On top of a vacuum gauge head, this nut keeps a PTFE insulator in the steel body and forms the earthed shell of the cable socket. Heights count from the body's end face: the body has an M30 × 1.5 thread from -10 to 0 mm with a 27.7 mm relief below it, down to -18 mm, where the body widens to 31.3 mm; the insulator's flange ends 0.1 mm below 0, and its nose, 11.6 mm across, rises to +26 mm; a UHF plug (5/8-24) seats at +28 mm and covers the last 8 mm; a plastic can screws on the same thread and fills +5 to +18 mm; and a spacer tube, 40 mm outside and 32 mm inside, must be held down at -17 mm. It is tightened with 25 N m, must not work loose, and is undone by users for cleaning. Yearly need: 500.

Hexagon brass bar, 36 mm across flats, gives the spanner faces for nothing and turns freely. Nickel plating keeps the earth contact clean.

The floor seats on the body's end, so the insulator stays unclamped. At 25 N m the pull is 4.2 kN. The weakest ring, between the hexagon and a 30.5 mm runout, carries it at 11 MPa. The thread engages over 7 mm.

Below the thread the skirt is opened to 30.5 mm and runs down to the spacer tube. An M3 set screw through this skirt bears on the body's relief, where it can't damage the thread.

The top face is at +5 mm, where the can seats. The nose above carries the 5/8-24 thread from +7 to +26 mm, enough for can and plug together. Its 12 mm bore clears the insulator by 0.2 mm all round. The 14.4 mm crown has 16 notches, 0.9 mm deep, as plugs of this pattern expect.

The part in CadQuery (millimetres):

```python
"""Cap nut. It is tightened on the body's end with 25 N m and locked by a set screw behind the thread; its toothed nose is the shell of the UHF socket.

The solid's z = 0 is the nut's lower end, 17 mm below the body's end face. NOSE_TOP, BODY_TOP, NUT_Z, NUT_TOP and LOCK_Z
count from the face of the head's vacuum flange, 84 mm below the body's end face."""

import math

import cadquery as cq

UHF_D = 15.88
NOSE_TOP = 112
CROWN_D = 14.4
CROWN_H = 2
NOSE_BORE = 12
TEETH, TOOTH = 16, 0.9
BODY_TOP = 84
THREAD = 30
THREAD_L = 10
SPANNER, NUT_Z, NUT_TOP, NUT_RELIEF, RUNOUT, NOSE_RUNOUT = 36, 67, 89, 30.5, 3, 2  # the steel body has a collar with flats for the same 36 mm spanner
LOCK_D, LOCK_L, LOCK_Z = 3, 4, 70.5


def cylinder(diameter, height, z=0):
    return cq.Workplane("XY", origin=(0, 0, z)).circle(diameter / 2).extrude(height)


shoulder, top, tip = BODY_TOP - NUT_Z, NUT_TOP - NUT_Z, NOSE_TOP - NUT_Z

nut = (
    cq.Workplane("XY")
    .polygon(6, SPANNER / math.cos(math.pi / 6))
    .extrude(top)
    .union(cylinder(CROWN_D, tip))
    .union(cylinder(UHF_D, tip - CROWN_H - top - NOSE_RUNOUT, top + NOSE_RUNOUT))
    .cut(cylinder(NOSE_BORE, tip))
    .cut(cylinder(THREAD, shoulder))
    .cut(cylinder(NUT_RELIEF, shoulder - THREAD_L))
    .cut(cylinder(NUT_RELIEF, RUNOUT, shoulder - RUNOUT))
)

lock = (
    cq.Workplane("XZ", origin=(0, -SPANNER / 2, LOCK_Z - NUT_Z))
    .circle(LOCK_D / 2)
    .extrude(-LOCK_L)
)
nut = nut.cut(lock)

notch = (
    cq.Workplane("XZ")
    .polyline([(0, tip - TOOTH), (TOOTH, tip), (-TOOTH, tip)])
    .close()
    .extrude(CROWN_D, both=True)
)
for k in range(TEETH // 2):
    nut = nut.cut(notch.rotate((0, 0, 0), (0, 0, 1), k * 360 / TEETH))

result = nut
```
